- Moving table of a heavy belt axis. Datum: the profile's underside and centre line.
- Two rail blocks, 44 mm wide, tops at 39.5 mm, centred 52 mm either side of the middle; M5 threads on 36 x 32 mm, grease ports 21 mm from the middle.
- It passes a slot 30 mm wide; the profile's top is at 51.7 mm. The room below is 90 mm wide, from 6.5 to 47.7 mm high.
- AT10 belt, 25 mm wide, on edge: pitch lines 38.2 mm each side, centre at 26.5 mm. Both ends fasten on the rear side.
- A 40 mm cover band, bent to no less than 35 mm radius, passes through.
- Customers' threads on top: two rows of five M6, 64 mm apart, 40 mm pitch.
- It carries a 3 mm cap on each end, by two M4 screws 68 mm apart at 59.8 mm; a band deflector 122 mm long, with two 3 mm pegs 28 mm apart; a 1.8 mm cover, slid into the band's channel; a wiper in a dovetail under each long edge; two belt plates, centred 55 mm either side of the middle, each by four M4 screws on 50 x 30.6 mm; and two 4 mm drive-in grease nipples.
- Loads: 10,000 N down; up to 1780 N at a belt end.
- Stroke at least 200 mm between buffers 456 mm apart.
- 600 a year.

Nearly everything here is constant along the travel: table, neck, legs, band channel and wiper grooves. So I extrude the section in 6063. The table, the blocks' seat and their side shoulder must be true, and carry 0.5 mm of stock for milling. The belt's grooves and the band's pockets are milled too.

The body is 212 mm long and spans both blocks. A 20 mm neck passes the slot. Pockets for the band's ramps free the table's ends, so its wings hang on the middle 122 mm, 7.2 mm thick. With 5000 N on each screw row, 22 mm out, that is 104 MPa, acceptable for a standing load.

The rear leg has grooves at 10 mm pitch, into which screwed plates squeeze the belt's ends. Ten teeth an end take 178 N each. The front leg keeps the returning belt off the blocks. Holes through the table reach the block screws, and drilled ducts bring grease from the rear flank.

CAD program (build123d, mm):

```python
"""Wide carriage."""

import math
from collections import namedtuple
from build123d import *

X, Y, Z = Vector(1, 0, 0), Vector(0, 1, 0), Vector(0, 0, 1)
Holes = namedtuple("Holes", "kind d depth way at")
PITCH = {3: 0.5, 4: 0.7, 5: 0.8, 6: 1, 8: 1, 24: 1}  # M8 and M24 are fine threads
POINT, LEAD_IN, RUN_OUT = 140, 0.5, 1.75  # drill point; chamfer of seats and spigots; pitches of drilled hole under a tap


def grid(a, b):
    return [(u, v) for u in a for v in b]


def both(v):
    return (-v, v)


DIE_R, KEY_R = 0.4, 0.2  # corners of extrusions; of the small dovetails, which would lose their catch to a larger one
DEFLECTOR_RAMP = 7
DEFLECTOR_PEG_X = 14
PEG_D = 3
PEG_HOLE_DEPTH = 3
RAMP_R = 3.2  # corners of the band's ramps
COVER_T = 1.8
WIPER_H = 1.1
WIPER_IN = 4.5
WIPER_KEY = (0.8, 1.9, 1.3)  # dovetail: half width at the mouth and at the root, depth
CARRIAGE_CAP_T = 3
NIPPLE_D = 4
Table = namedtuple("Table", "length width top deck channel floor neck ramp crest band undercut")
WIDE = Table(218, 100, 66.5, 51.7, 20.5, 60, 10, 50.5, 54, 40, 1.8)
WIDE_END = WIDE.length / 2 - CARRIAGE_CAP_T
Belt = namedtuple("Belt", "pitch teeth width line back high tip root hob angle")
AT10 = Belt(10, 24, 25, 0.92, 2, 2.5, 5, 7.3, 3, 25)
CLAMP_FLANK = 30


def radii(belt):
    """Pitch circle, tips and roots of the pulley; an AT belt's teeth bear on the roots."""
    pitch = belt.pitch * belt.teeth / (2 * math.pi)
    return pitch, pitch - belt.line, pitch - belt.line - belt.high


WIDE_MID = 26.5
RAIL_Z = 9.5
BLOCK_W = 44
BLOCK_H = 30
BLOCK_X = 52
BLOCK_HOLES = grid(both(18), both(16))
FOOT_Z, FOOT_TOP, LEG_Z, LEG_INSIDE, FRONT_LEG_Y, SHOULDER_H = RAIL_Z + BLOCK_H, 47, 7.2, 22.5, -33, 5
CARRIAGE_STOCK, CARRIAGE_BEVEL = 0.5, 1  # milled off the table, the blocks' seat and the shoulder; the table's long edges
BLOCK_PORT_X = 31
GREASE_Z = 57
DUCT_D = 2.5
GREASE_XS = both(BLOCK_X - BLOCK_PORT_X)
NIPPLE_SEATS = Holes("ream", NIPPLE_D, 4, -Y, [(x, WIDE.width / 2, GREASE_Z) for x in GREASE_XS])
GREASE_DUCTS = [Holes("blind", NIPPLE_D - 0.2, WIDE.width / 2 + DUCT_D / 2, -Y, NIPPLE_SEATS.at),
                Holes("blind", DUCT_D, GREASE_Z - FOOT_Z, Z, [(x, 0, FOOT_Z) for x in GREASE_XS])]
WIDE_LOAD_HOLES = Holes("tap", 6, 10, -Z, [(40 * k, y, WIDE.top) for k, y in grid(range(-2, 3), both(32))])
WIDE_CAP_SCREWS = grid(both(34), [59.8])
WIDE_CARRIAGE_END_HOLES = [Holes("tap", 4, 9, -s * X, [(s * WIDE_END, y, z) for y, z in WIDE_CAP_SCREWS]) for s in both(1)]
BLOCK_SCREWS, BLOCK_SEAT = [(b + x, y) for b in both(BLOCK_X) for x, y in BLOCK_HOLES], 43.7
BLOCK_SCREW_HOLES = [Holes("flat", 8.8, WIDE.floor - BLOCK_SEAT, -Z, [(x, y, WIDE.floor) for x, y in BLOCK_SCREWS]),
                     Holes("through", 5.5, FOOT_TOP - FOOT_Z, Z, [(x, y, FOOT_Z) for x, y in BLOCK_SCREWS])]
WIDE_BELT_CLAMP_X = 55
WIDE_BELT_GROOVE = 5.2
WIDE_BELT_SCREWS = grid(both(25), both(15.3))
WIDE_BELT_THREADS = Holes("tap", 4, 9.8, -Y, [(c + x, radii(AT10)[2], WIDE_MID + z) for c in both(WIDE_BELT_CLAMP_X) for x, z in WIDE_BELT_SCREWS])


def point_length(d):
    return d / 2 / math.tan(math.radians(POINT / 2))


def drilled(h):
    """Diameter and depth of the hole that is drilled for h."""
    if h.kind == "tap":
        return h.d - PITCH[h.d], h.depth + RUN_OUT * PITCH[h.d]
    return h.d, h.depth


def half_section(profile):
    with BuildSketch(Plane.XZ) as sketch:
        Polygon(*profile, align=None)
    return sketch.sketch


def turned(profile):
    """A solid of revolution about z, from (radius, z) corners."""
    with BuildPart() as part:
        revolve(half_section(profile), Axis.Z)
    return part.part


def cut(*sets):
    """Cuts sets of holes into the part that is being built."""
    for h in sets:
        r, (core, deep) = h.d / 2, drilled(h)
        side = {"sink": [(r, 0), (r - h.depth, h.depth)], "bore": [(r + LEAD_IN, 0), (r, LEAD_IN), (r, h.depth)]}.get(h.kind, [(r, 0), (r, h.depth)])
        if h.kind == "tap":
            side += [(core / 2, h.depth), (core / 2, deep)]
        pointed = h.kind in ("tap", "blind", "ream") and core < 20
        tool = turned([(0, 0), *side, (0, deep + pointed * point_length(core))])
        with Locations(*[Plane(p, z_dir=h.way).location for p in h.at]):
            add(tool, mode=Mode.SUBTRACT)


def along_x(sketch, x0, x1, mode=Mode.ADD):
    """Extrudes a section drawn in (y, z) from x0 to x1."""
    extrude(Plane.YZ.offset(x0) * sketch, x1 - x0, dir=X, mode=mode)


def along_z(sketch, z0, z1, mode=Mode.ADD):
    extrude(Plane.XY.offset(z0) * sketch, z1 - z0, dir=Z, mode=mode)


def rounded(w, h, r, at=(0, 0)):
    with BuildSketch() as sketch:
        with Locations(at):
            RectangleRounded(w, h, r) if r else Rectangle(w, h)
    return sketch.sketch


def mirrored(half):
    """The whole outline from its right half."""
    return [*half, *[(-u, v) for u, v in reversed(half)]]


def sharp(sketch):
    """The corners of a sketch at which its edges don't run on smoothly."""
    ends = {}
    for edge in sketch.edges():
        for t in (0, 1):
            ends.setdefault(tuple(round(c, 4) for c in edge @ t), []).append(edge % t)
    return [v for v in sketch.vertices() if abs((w := ends[tuple(round(c, 4) for c in v)])[0].dot(w[-1])) < 0.97]


def near(sketch, places):
    return [sketch.vertices().sort_by_distance((*p, 0))[0] for p in places]


def table_outline(t, stock=0.0):
    """The right half of a carriage's section, from the neck round to the channel's floor; with stock, its top stands that much higher and has a bevelled edge."""
    under, edge, (mouth, root, deep) = t.deck + WIPER_H, t.width / 2, WIPER_KEY
    key = [(edge - WIPER_IN + u, under + v) for u, v in mirrored([(-mouth, 0), (-root, deep)])]
    ledge = t.top - COVER_T
    top = [(edge, t.top - CARRIAGE_BEVEL), (edge - CARRIAGE_BEVEL - stock, t.top + stock), (t.channel - stock, t.top + stock)] if stock else [(edge, t.top), (t.channel, t.top)]
    return [(t.neck, under), *key, (edge, under), *top, (t.channel + t.undercut, ledge), (t.channel, ledge - t.undercut), (t.channel, t.floor)]


def key_corners(sketch, t):
    """The corners of the wipers' dovetails."""
    return near(sketch, mirrored(table_outline(t)[1:5]))


def wide_carriage_section():
    """As extruded, with stock on the table, the blocks' seat and their shoulder."""
    face, seat, shoulder, low = radii(AT10)[1], FOOT_Z - CARRIAGE_STOCK, BLOCK_W / 2 - CARRIAGE_STOCK, FOOT_Z - SHOULDER_H
    with BuildSketch() as sketch:
        Polygon(*mirrored([(WIDE.neck, FOOT_TOP), *table_outline(WIDE, CARRIAGE_STOCK)]), align=None)
        Polygon((face, FOOT_TOP), (FRONT_LEG_Y, FOOT_TOP), (FRONT_LEG_Y, LEG_Z), (-LEG_INSIDE, LEG_Z), (-LEG_INSIDE, seat), (shoulder, seat), (shoulder, low),
                (LEG_INSIDE, low - 1), (LEG_INSIDE, LEG_Z), (face, LEG_Z), align=None)
        fillet(key_corners(sketch, WIDE), KEY_R)
        fillet(sharp(sketch), DIE_R)
    return sketch.sketch


def ramp_pockets(t):
    """The channel's floor is cut away at both ends, where the band comes down."""
    with BuildSketch() as sketch:
        with Locations(*grid(both(t.crest + DEFLECTOR_RAMP + t.length / 2), [0])):
            RectangleRounded(t.length, 2 * t.channel, RAMP_R)
    return sketch.sketch


def deflector_holes(t):
    return Holes("blind", PEG_D, PEG_HOLE_DEPTH, -Z, [(x, 0, t.floor) for x in both(DEFLECTOR_PEG_X)])


def band_way(t):
    along_z(ramp_pockets(t), t.ramp, t.floor + 1, Mode.SUBTRACT)
    cut(deflector_holes(t))


def tooth_gaps(xs, width, floor, top):
    """Gaps for a belt's teeth, at xs along it; width is that of their floor."""
    with BuildSketch() as sketch:
        with Locations(*grid(xs, [0])):
            Polygon(*mirrored([(width / 2, floor), (width / 2 + (top - floor) * math.tan(math.radians(CLAMP_FLANK)), top)]), align=None)
    return sketch.sketch


def wide_belt_grooves():
    count = int(WIDE_END / AT10.pitch)
    return [k * AT10.pitch for k in range(-count, count + 1)]


_, tips, roots = radii(AT10)
with BuildPart() as part:
    along_x(wide_carriage_section(), -WIDE_END, WIDE_END)
    along_z(rounded(WIDE.length, WIDE.width, 0), WIDE.top, WIDE.top + 1, Mode.SUBTRACT)  # the table
    along_z(rounded(WIDE.length, LEG_INSIDE + BLOCK_W / 2, 0, (0, (BLOCK_W / 2 - LEG_INSIDE) / 2)), LEG_Z, FOOT_Z, Mode.SUBTRACT)  # the blocks' seat and shoulder
    along_z(tooth_gaps(wide_belt_grooves(), WIDE_BELT_GROOVE, roots, tips), LEG_Z, FOOT_TOP, Mode.SUBTRACT)
    band_way(WIDE)
    cut(WIDE_LOAD_HOLES, *WIDE_CARRIAGE_END_HOLES, *BLOCK_SCREW_HOLES, WIDE_BELT_THREADS, NIPPLE_SEATS, *GREASE_DUCTS)

result = part.part
```
